Two parallel aluminium rails guide a hose above a robot's elbow, and this part ties them together away from their common post. The upper rail is 40 mm square and the lower one 30 mm square. Their rear faces lie in one plane, and the lower rail's middle line is 87 mm below the upper one's. Each rail has a 9 mm cross hole on its middle line at the joint. A hose spring pushes along the upper rail with up to 190 N. To clear the elbow, nothing may stand more than 20 mm behind the rails. Two per robot make 600 a year, used in a dusty hall with splashing water.

Both rails offer a flat face in the same plane, so a straight flat bar across them does the job. It is laser-cut from 10 mm 6061-T6 plate, 32 mm wide and 119 mm long, with 8 mm corners.

Two M8 threads 87 mm apart take screws that pass through the rails. Threads in the plate save loose nuts behind it, and 10 mm of thickness gives them 1.25 diameters of grip. They are drilled in a jig and tapped, so that their spacing brings the rails close to parallel. The 9 mm holes still let that spacing shift by 1 mm either way, so the rails are gauged parallel before the screws are tightened.

The load is small. If one link took all 190 N over the 87 mm, it would bend with about 10 MPa. The bar reaches 16 mm past each hole, which covers the lower rail's height. It is anodised against the wet.

The part in CadQuery (millimetres):

```python
"""Rail link."""

import cadquery as cq

PLATE_AL = 10  # aluminium plate of the gripper and the hose rail
LOWER_RAIL_Z = -87

result = (
    cq.Workplane("XY")
    .center(0, LOWER_RAIL_Z / 2)
    .rect(32, 32 - LOWER_RAIL_Z)
    .extrude(PLATE_AL)
    .edges("|Z")
    .fillet(8)
    .cut(
        cq.Workplane("XY")
        .pushPoints([(0, 0), (0, LOWER_RAIL_Z)])
        .circle(8 / 2)
        .extrude(PLATE_AL)
    )
)
```
